On a field robot's caster wheel, something must fill the space between each wheel bearing and the fork. Measure from the wheel's mid-plane.

- The bearing is a 6001, with a 12 mm bore and 28 mm outside. Its outer face is flush with the hub's end at 36 mm. Only the inner ring, about 17 mm across at its face, may be touched; the outer ring and hub turn.
- The fork's inner face is at 50 mm. It has an open slot 10.3 mm wide for the axle.
- The axle is 12 mm in diameter up to 48 mm and M10 beyond.
- An M10 nut clamps the stack with about 10 kN.
- It works in mud and rain, and must slip on by hand.
- 80 a year are needed.

The part is a plain bush, 14 mm long to fill the gap from 36 to 50 mm, so it is turned from 6061-T6 bar, parted off and faced.

Its two ends have different jobs. The first millimetre is only 17 mm in diameter, so it presses on the bearing's inner ring and stays off the turning outer ring. The rest is 22 mm, which spreads the clamp on either side of the fork's open slot.

The bore is 12.1 mm and slides over the 12 mm axle by hand. Small chamfers ease it on. After them, about 79 mm² of the narrow end face remains, and 10 kN on that is 127 MPa. 6061-T6 yields at roughly twice as much.

The part in build123d (millimetres):

```python
"""Caster spacer."""

import math
from build123d import *

SMALL_BEARING = (12, 28, 8)
CASTER_GAP = 100
CASTER_HUB_HALF = 36


def stepped(start, *steps, lead=0.5, bore=False):
    """The (r, z) line of a shaft or bore from z = start through steps of (diameter, end), with a lead-in on each open edge."""
    out, line = -1 if bore else 1, []
    for k, (d, end) in enumerate(steps):
        for z, way, other in ((start, 1, k - 1), (end, -1, k + 1)):
            drop = out * (d - steps[other][0]) / 2 if 0 <= other < len(steps) else math.inf
            c = min(lead, drop / 3)
            line += [(d / 2, z)] if drop <= 0 else [(d / 2, z + way * lead)] if drop < 0.1 else [(d / 2 - out * c, z), (d / 2, z + way * c)][::way]
        start = end
    return line


def half_section(outside, inside=None):
    """The sketch that is revolved about z; both lines rise in z."""
    with BuildSketch(Plane.XZ) as section:
        Polygon(*outside, *(inside or [(0, outside[0][1]), (0, outside[-1][1])])[::-1], align=None)
    return section.sketch


CASTER_SPACER_OUTSIDE = stepped(CASTER_HUB_HALF, (17, CASTER_HUB_HALF + 1), (22, CASTER_GAP / 2), lead=0.4)
CASTER_SPACER_INSIDE = stepped(CASTER_HUB_HALF, (SMALL_BEARING[0] + 0.1, CASTER_GAP / 2), lead=0.3, bore=True)
outside = CASTER_SPACER_OUTSIDE
inside = CASTER_SPACER_INSIDE

with BuildPart() as part:
    revolve(half_section(outside, inside), Axis.Z)

result = part.part
```
